The hood of a pumping robot carries a raised roof, which holds a removable air insert over the engine.

Datum: the rear edge of the hood's top panel, on the centre line and on the middle of its sheet.
- The hood's opening is 632 mm wide and runs 996 mm forward. The roof joins its two sides and front.
- The rear stays open; a separate cover stands 3 mm behind it.
- The insert's frame, 316 × 610 mm with a 250 × 470 mm opening, lies flat 93 mm above the datum, centred 415 mm forward.
- Seven M5 screws hold the frame: x ±146 at 285 mm ahead of its centre, level with it and 285 mm behind it, and one at x 0, 285 mm ahead.
- The insert comes off from above, with no access from below.
- Rain must run off. Yearly need: 60.

The roof needs a flat seat for the insert and a way down to the larger opening. I make the seat 456 mm wide and 842 mm long. That leaves 70 mm beside the frame and 122 mm ahead of it, clear of the bends.

Two sides and a front slope from there to the hood, 92 mm lower, so rain runs off. All three fold from the top panel, and one blank of 1.9 mm DC01 needs only three bends. The two front corners are left as narrow gaps and welded.

The top has a 250 × 470 mm opening to match the insert. Nobody can hold a nut underneath, so seven 6.4 mm holes take pressed-in M5 clinch nuts; the sheet alone is too thin for a useful thread. The part is laser cut and folded, then welded to the hood along its two sides and front, and powder coated together with it: a coat put on before would burn at the welds.

The model, in FreeCAD:

```python
"""Crown. The numbers below are the robot's: x runs across, y to the rear, z up, and the brief's datum lies at (0, 220, 1313).
The finished solid has the same axes, but its origin is the middle of the top panel's front edge, on the middle of the sheet: 842 ahead of the datum and 92 above it."""

import math
import FreeCAD as App
import Part
from FreeCAD import Vector

SKIN = 1.9
SEAM_GAP, CORNER_GAP, BEND_RELIEF = 0.01, 0.2, 0.8  # so far stand back: an edge at a seam, a flange at its neighbour, the end of a bend
CLINCH_HOLE = 6.4
TOP_Z, ROOF_Z = 1313, 1405
HOOD_END = 220
CROWN_FOOT, CROWN_TOP = (316, -776), (228, -622)
INSERT_Y = -195
LOUVRE_SIZE = (260, 480)
INSERT_SCREWS = [(x, y) for x in (-146, 146) for y in (-285, 0, 285)] + [(0, -285)]

radius = 1.5 * SKIN  # of a bend, to the middle of the sheet


def flip(points):
    return [(-x, y, z) for x, y, z in points]


def both(points):
    """A facet that spans the middle, from its left half."""
    return flip(points[:1]) + list(points) + flip(points[:0:-1])


crown_foot, crown_top = ([(x, y, z), (x, HOOD_END, z)] for (x, y), z in ((CROWN_FOOT, TOP_Z), (CROWN_TOP, ROOF_Z)))
CROWN = [both(crown_top), both([crown_top[0], crown_foot[0]]), crown_top + crown_foot[::-1], flip(crown_top + crown_foot[::-1])]


def rims(facet):
    """Each edge of a facet: its start, its direction, and the way into the facet."""
    points = [Vector(*p) for p in facet]
    normal = (points[1] - points[0]).cross(points[2] - points[0]).normalize()
    edges = []
    for a, b in zip(points, points[1:] + points[:1]):
        way = (b - a).normalize()
        edges.append((a, way, normal.cross(way)))
    return edges


def bend_back(u, v):
    """How far a panel stops short of a bend; u and v point into the two panels."""
    return radius / math.tan(u.getAngle(v) / 2)


def seam_back(u, v, gap):
    """How far a panel stops short of an open seam."""
    return SKIN / 2 / math.tan(u.getAngle(v) / 2) + gap


def inset(edges, backs):
    """The corners of a facet whose edges stand back by the distances given."""
    points = []
    for a, (start, way, inward) in enumerate(edges):
        before = edges[a - 1][2]
        along = (backs[a - 1] - backs[a] * inward.dot(before)) / way.dot(before)
        points.append(start + inward * backs[a] + way * along)
    return points


def panel(edges, points):
    """A flat panel, with the facet in the middle of the sheet."""
    normal = edges[0][1].cross(edges[0][2])
    face = Part.Face(Part.makePolygon(points + points[:1]))
    return face.translated(normal * (-SKIN / 2)).extrude(normal * SKIN)


def bend(k, wall):
    """The bend from edge k of the top panel to the first edge of a wall."""
    start, way, u = edges[0][k]
    v = edges[wall][0][2]
    spans = [sorted((p[n % len(p)] - start).dot(way) for n in (e, e + 1)) for p, e in ((outlines[0], k), (outlines[wall], 0))]
    low, high = max(s[0] for s in spans) + BEND_RELIEF, min(s[1] for s in spans) - BEND_RELIEF
    half = u.getAngle(v) / 2
    centre = start + (u + v).normalize() * (radius / math.sin(half))
    root = start + u * (radius / math.tan(half))
    out = (root - centre).normalize()
    corners = [root + way * s + out * (side * SKIN / 2) for s, side in ((low, -1), (high, -1), (high, 1), (low, 1))]
    section = Part.Face(Part.makePolygon(corners + corners[:1]))
    return section.revolve(centre, u.cross(out), 180 - 2 * math.degrees(half))


edges = [rims(facet) for facet in CROWN]
top, front, cheek = edges[:3]

front_bend = bend_back(top[0][2], front[0][2])
side_bend = bend_back(top[1][2], cheek[0][2])
corner = seam_back(front[1][2], cheek[3][2], CORNER_GAP)
# the feet meet the level top of the hood
front_foot = seam_back(front[2][2], Vector(0, -1, 0), SEAM_GAP)
side_foot = seam_back(cheek[2][2], Vector(1, 0, 0), SEAM_GAP)

backs = [
    [front_bend, side_bend, 0, side_bend],
    [front_bend, corner, front_foot, corner],
    [side_bend, 0, side_foot, corner],
    [side_bend, 0, side_foot, corner],
]
outlines = [inset(e, b) for e, b in zip(edges, backs)]

panels = [panel(e, p) for e, p in zip(edges, outlines)]
bends = [bend(0, 1), bend(1, 2), bend(3, 3)]
sheet = panels[0].multiFuse(panels[1:] + bends).removeSplitter()

width, length = LOUVRE_SIZE[0] - 10, LOUVRE_SIZE[1] - 10
hatch = Part.makeBox(width, length, 2 * SKIN, Vector(-width / 2, INSERT_Y - length / 2, ROOF_Z - SKIN))
holes = [Part.makeCylinder(CLINCH_HOLE / 2, 2 * SKIN, Vector(x, INSERT_Y + y, ROOF_Z - SKIN)) for x, y in INSERT_SCREWS]
sheet = sheet.cut([hatch] + holes)

result = sheet.translated(Vector(0, -CROWN_TOP[1], -ROOF_Z))
Part.show(result)
```
